Black rubber feet leave marks on laboratory floors. We want a cover between the rubber and the floor, for a pump of 44 kg on four feet.

- Rubber buffer: 50 mm diameter, 15 mm thick, flat underneath, already screwed to the pump when the cover goes on.
- The cover must hold by itself when the pump is lifted, without glue or tools.
- Load: up to 220 N on one foot.
- The bar above the buffer is flat and 35 mm wide; the cover must not touch it, or vibration gets round the rubber.
- Oil drips and cleaning agents; light colour.
- 12,000 a year.

This is a plain cup moulded in white polypropylene, which stands up to oil and cleaners. The grip comes from the rubber: the cup's inside is 48.6 mm at the floor and 49.3 mm at the mouth, so the 50 mm buffer is squeezed by 0.7 to 1.4 mm and holds the cup on. The wider mouth also gives the mould its draft.

The floor is 2 mm thick and the sides just under 3 mm. The cup is 15 mm high, while the buffer's top stands 17 mm above the ground. That leaves 2 mm for the rubber to give before the rim meets the bar. A 2.5 mm radius round the bottom edge lets the pump slide over joints in the floor.

The model, in build123d:

```python
"""Foot cup."""

from math import radians, tan
from build123d import *

CUP_D = 55
CUP_H = 15
CUP_WALL = 2
MOUNT_D = 50
UP = (Align.CENTER, Align.CENTER, Align.MIN)


def cone(d, height, draft, mode=Mode.ADD):
    """A drafted boss or core pin that rises from its root diameter."""
    Cone(d / 2, d / 2 - height * tan(radians(draft)), height, align=UP, mode=mode)


def edges_at(part, z):
    return part.edges().filter_by(Plane.XY).filter_by_position(Axis.Z, z - 0.01, z + 0.01)


with BuildPart() as part:
    cone(CUP_D - 1, CUP_H, -2)
    fillet(part.edges().sort_by(Axis.Z)[0], 2.5)
    with Locations((0, 0, CUP_WALL)):
        cone(MOUNT_D - 1.4, CUP_H, -1.5, Mode.SUBTRACT)
    fillet(edges_at(part, CUP_WALL), 0.6)

result = part.part
```
